An oil seal for a 24 mm shaft has to run on a motor shaft of soft steel that is only 20.012 mm thick there. Design the running track between them. It is pressed on from the front until it meets a bearing's inner ring, 27 mm across, and must keep that ring against its shoulder. Measured forward from that ring, the seal's body lies from 3 to 8 mm and its lip touches at 6.6 mm; the seat on the shaft ends at about 10 mm. Gearbox oil wets the front. The shaft turns at 3,000 rpm for long periods and 7,000 rpm at most, and 200,000 motors are built a year.

At 7,000 rpm the lip rubs at π × 0.024 × 117 = 8.8 m/s, which would wear a groove in soft steel. The track is therefore a ring of 100Cr6, turned from bearing tube, hardened through, and ground inside and out.

It is 24 mm across and 9 mm long. It thus covers the whole seal, with 1 mm to spare in front, and still ends on the shaft's seat.

The bore is 19.996 mm, which gives 0.016 mm of grip. In a wall of 2 mm that makes about 25 MPa of pressure and 140 MPa of hoop stress, modest for a hard ring. With a friction of 0.12 it resists some 1.6 kN along the shaft, so the bearing's ring stays put without a nut.

All four edges have 0.3 mm chamfers. They start the ring on the shaft, and because both ends are the same it cannot be fitted the wrong way round. They are too small, though, to lead the seal's lip onto the track: they narrow its end to 23.4 mm, where a lip for 24 mm wants about 21.5 mm. Such a taper, 1.25 mm deep at 30°, would be 2.2 mm long and end only 0.2 mm short of the lip's place. The seal is therefore pushed on over a thin, smooth fitting sleeve, whose nose tapers down to 21.5 mm and whose rear end reaches 1 mm over the ring's front edge. That end stays 1.4 mm short of the lip's place, so the lip is already on the track when the fitting sleeve is drawn off, and the ring keeps its two like ends.

CAD program (CadQuery, mm):

```python
"""Seal sleeve. The hard track of the oil seal; it also backs the front bearing's inner ring."""

import cadquery as cq

FRONT_BEARING = (20, 42, 12, 27)
SEAT_GRIP = 0.012
SLEEVE_D = 24
SLEEVE_L = 9
SLEEVE_GRIP = 0.016
STEP_BEVEL = 0.3
SLEEVE_BORE = FRONT_BEARING[0] + SEAT_GRIP - SLEEVE_GRIP

result = (
    cq.Workplane("XY")
    .circle(SLEEVE_D / 2)
    .circle(SLEEVE_BORE / 2)
    .extrude(SLEEVE_L)
    # Both ends are alike; a tapered fitting sleeve leads the seal's lip over the front edge
    .edges("%CIRCLE")
    .chamfer(STEP_BEVEL)
)
```
